Design the fixed axle of the track's rear idler. The wheel with its axle slides into the frame from behind, and the axle is then clamped to both frame plates.

Distances in mm from the wheel's middle, outwards positive. Bearings of 25 mm bore lie from 38 to 53 on both sides. A cap of 16 mm length follows each, then a 1 mm shim. The plates lie from 70 to 80. The outer plate's slot is 25.4 wide, the inner one's 17.5. The hull wall stands at -100, so there is little room for a nut or spanner on that side. On the outside nothing may pass +117, where the bucket's width ends.

A jammed stone loads each bearing with 8.6 kN. Water and mud get everywhere. 240 a year.

The two ends differ because their surroundings do. Only 20 mm separates the inner plate from the hull, too little for a large nut, so that end is tapped M16 for a bolt with a 10 mm head. The outer end passes through its plate at 25 mm diameter and carries an M24 thread from 79 to 110 mm. The thread starts 1 mm inside the plate's face, and a 4 mm washer lies under the nut. That leaves 5 mm for the thread's run-out, which must be kept short, so the nut clamps the plate.

Between the bearings a 31 mm collar sets their distance. The seats are 25.01 mm for a light press. The inner end stops at 68.8 mm, 0.2 mm short of its cap, so the bolt clamps cap, bearing and collar together.

The worst bending is 8.6 kN × 29.5 mm = 254 Nm, at the bearing over the tapped hole. That gives about 200 MPa, which C45 stands. The axle is turned from bar and zinc plated.

The model, in CadQuery:

```python
"""Rear axle."""

import math
import cadquery as cq

PITCH = {3: 0.5, 4: 0.7, 5: 0.8, 6: 1, 8: 1.25, 10: 1.5, 12: 1.75, 16: 2}
TAP_ROOM = 3  # pitches of drilled hole under a blind thread


def tan(angle):
    return math.tan(math.radians(angle))


WALL = 10
PLATE_GAP = 70
AXLE_D = 25
CAP_L = 16
SHIM_T = 1
WHEEL_BEARING = (52, 15, 33.6)
AXLE_PRESS = 0.01
AXLE_THREAD = 25


def half(profile):
    """The half section (radius, z) of a round piece."""
    return cq.Workplane("XZ").polyline(profile).close()


def both_ends(profile):
    """A half section that is alike at both ends, from its upper half."""
    return [*profile, *[(r, -z) for r, z in profile[::-1]]]


def blind_thread(d, top, depth, drilled=None):
    """The half section of a tapped hole in an end face, down to the drill's point."""
    core, floor = round(d - PITCH[d] + 0.001, 1) / 2, top - (drilled or depth + TAP_ROOM * PITCH[d])
    return [(d / 2, top), (d / 2, top - depth), (core, top - depth), (core, floor), (0, floor - core * tan(20))]


def cap_seat(gap):
    """Where the dust cap meets the bearing, for an axle between faces at +-gap."""
    return gap - SHIM_T - CAP_L


def axle_end(gap, thread, bearing=WHEEL_BEARING):
    """The upper half of an axle: collar, bearing seat and tapped end."""
    seat, end, r = cap_seat(gap) - bearing[1], gap - SHIM_T - 0.2, (AXLE_D + AXLE_PRESS) / 2
    return [(15.5, seat), (r, seat), (r, end - 1), (r - 1, end), *blind_thread(thread, end, AXLE_THREAD)]


ROLLER_AXLE = both_ends(axle_end(PLATE_GAP, 16))
STUD_FROM, STUD_END = PLATE_GAP + WALL - 1, PLATE_GAP + WALL + 30
REAR_AXLE = [*axle_end(PLATE_GAP, 16)[:2], ((AXLE_D + AXLE_PRESS) / 2, STUD_FROM - 1), (12, STUD_FROM), (12, STUD_END - 2), (10, STUD_END), (0, STUD_END),
             *ROLLER_AXLE[len(ROLLER_AXLE) // 2:]]

result = half(REAR_AXLE).revolve(360, (0, 0, 0), (0, 1, 0))
```
